- One design for two places in a drop-weight release: the pivot of its hook, and the axle of the roller that the hook holds.
- Both places: two steel cheeks, 10 thick and 40 apart, with 25 bores in line.
- Between them: either a hook in two bronze bushes, bore 25, 39 wide in all, swinging 16 degrees; or a roller's inner ring, bore 25, 25 wide, in the middle.
- Load: 3,065 N across, in the lifting test.
- One cheek's outer side may carry a head up to 45 across. Both sides are open for a tool.
- The cheeks must not be squeezed together.
- Six a year; dry hall.

At the roller the load is more concentrated: half of 3,065 N on an 18.75 mm arm is 29 Nm, about 19 MPa in a 25 mm pin. Strength is ample, so wear decides. The pin is turned from 42CrMo4, hardened where bushes or roller bear, and ground to 24.9 mm for easy fitting.

A 36 x 6 mm head stops it on one side. The other end is tapped M10 for a bolt and a large washer. From under its head the pin is 60.8 mm long against 60 over the cheeks. The washer therefore seats on the pin's own end, and tightening the bolt cannot pinch the hook. An M10 bolt wants some 45 Nm, and a plain round head would give a tool no hold: loose in its bores, the pin would turn with the bolt. The head's face therefore has a hexagon socket, 10 mm across flats and 8 mm deep, so that a key can hold it.

In the bushes the pressure is only about 3 MPa. One design for both places means one spare to keep.

The part in CadQuery (millimetres):

```python
"""Pin. The hook's pivot, and the catch of the drop weight. Its washer seats on its own end, and leaves the cheeks free."""

import math

import cadquery as cq

SHEET, SLOT = 10, 40  # cheeks, and the room between them
PIN_D = 25
PIN_PLAY = 0.1
PIN_FLOAT = 0.8
KEY, KEY_DEPTH = 10, 8  # hexagon socket in the head
PITCH = {5: 0.8, 6: 1, 8: 1.25, 10: 1.5, 12: 1.75, 16: 2, 20: 2.5}
TAP_DRILL = {5: 4.2, 6: 5, 8: 6.8, 10: 8.5, 12: 10.2, 16: 14, 20: 17.5}


def tap(body, d, depth):
    """Blind threads; the core hole goes three pitches deeper."""
    return body.cboreHole(TAP_DRILL[d], d, depth, depth + 3 * PITCH[d])


def socket(body, point, flats, depth):
    """A hexagon socket for a key."""
    corners = flats / math.cos(math.pi / 6)
    return body.cut(cq.Workplane("XY", origin=point).polygon(6, corners).extrude(depth))


def stepped(start, *steps, edge=0.5):
    """The half section of a turned piece from its steps (diameter, end), with each outer corner broken."""
    points = [(0, start)]
    for k, (d, z) in enumerate(steps):
        r = d / 2
        if k and d < steps[k - 1][0]:
            points.append((r, start))
        else:
            points += [(r - edge, start), (r, start + edge)]
        points += [(r, z - edge), (r - edge, z)]
        start = z
    return points + [(0, start)]


def turned(points):
    return cq.Workplane("XZ").polyline(points).close().revolve(360, (0, 0, 0), (0, 1, 0))


end = SLOT / 2 + SHEET
part = turned(stepped(-end - 6, (36, -end), (PIN_D - PIN_PLAY, end + PIN_FLOAT), edge=1))
part = tap(part.faces(">Z").workplane(origin=(0, 0, 0)), 10, 20)
part = socket(part, (0, 0, -end - 6), KEY, KEY_DEPTH)  # a key holds the pin while its bolt is turned

result = part
```
